Close the gear room at each side of a robot wrist: two identical covers per arm, 800 a year. The room holds oil, and the shop must be able to fill and drain it here with the wrist rolled to either side.

All depths run outward from the wrist's middle plane. The housing's face is at 62 mm and 124.7 mm across, round a 106 mm bore; toward the arm it runs on to a shoulder 65 mm from the axis. It has six M4 threads on a 115 mm circle. Inside, a 100.5 mm crown wheel turns with its back at 61.5 mm. Four screw heads stand out of it to 63 mm, within 17 mm of the axis. Outside, the wrist dips into formed panels, so keep within 80 mm and leave no sharp corner to catch. Expect spatter and knocks, and no load beyond them.

Little room and no real load call for a light, low cap. It is turned from 6061 aluminium and drilled, with no pattern or die to pay for.

A 1 mm spigot, 105.8 mm across, centres it in the bore. The flange is 124 mm wide and 4 mm thick. The joint is sealed with sealant, as there is no width for a ring groove beside the screws.

The inner face lies at 63 mm, 1.5 mm clear of the turning wheel. A shallow recess in the middle, 44 mm wide, goes to 64.5 mm and gives the screw heads the same 1.5 mm.

Outside, a cone runs from 106 mm across down to 80 mm at a depth of 71 mm, so a panel's edge slides off. It also thickens the middle to 6.5 mm, which an M10 × 1 oil plug needs for its thread. With a plug in both covers, whichever side is up fills and the other drains.

The part in FreeCAD (millimetres):

```python
"""Side cover."""

import FreeCAD as App
import Part
from FreeCAD import Vector
from math import cos, radians, sin


def polar(radius, angle):
    return radius * cos(radians(angle)), radius * sin(radians(angle))


def circle_of(count, d, start=0):
    return [polar(d / 2, start + 360 * k / count) for k in range(count)]


FORK_HALF = 62
SIDE_COVER_SCREWS = circle_of(6, 115, 30)
SIDE_COVER_END = 71


def section(corners):
    """A half section through z, from (radius, z) corners."""
    points = [Vector(r, 0, z) for r, z in corners]
    return Part.Face(Part.makePolygon(points + points[:1]))


outer = [
    (52.5, FORK_HALF - 1),
    (52.9, FORK_HALF - 0.6),
    (52.9, FORK_HALF),
    (61.5, FORK_HALF),
    (62, FORK_HALF + 0.5),
    (62, 65.5),
    (61.5, 66),
    (53, 66),
    (40, SIDE_COVER_END),
]
bore = [
    (51.5, FORK_HALF - 1),
    (51, FORK_HALF - 0.5),
    (51, 63),
    (22.5, 63),
    (22, 63.5),
    (22, 64.5),
    (0, 64.5),
    (0, SIDE_COVER_END),
]
body = section(outer + bore[::-1]).revolve(Vector(0, 0, 0), Vector(0, 0, 1), 360)

# screws
holes = [Part.makeCylinder(4.5 / 2, 5, Vector(x, y, 66 - 5)) for x, y in SIDE_COVER_SCREWS]
# oil plug
holes.append(Part.makeCylinder(10 / 2, 7, Vector(0, 0, SIDE_COVER_END - 7)))

result = body.cut(holes).removeSplitter()
Part.show(result)
```
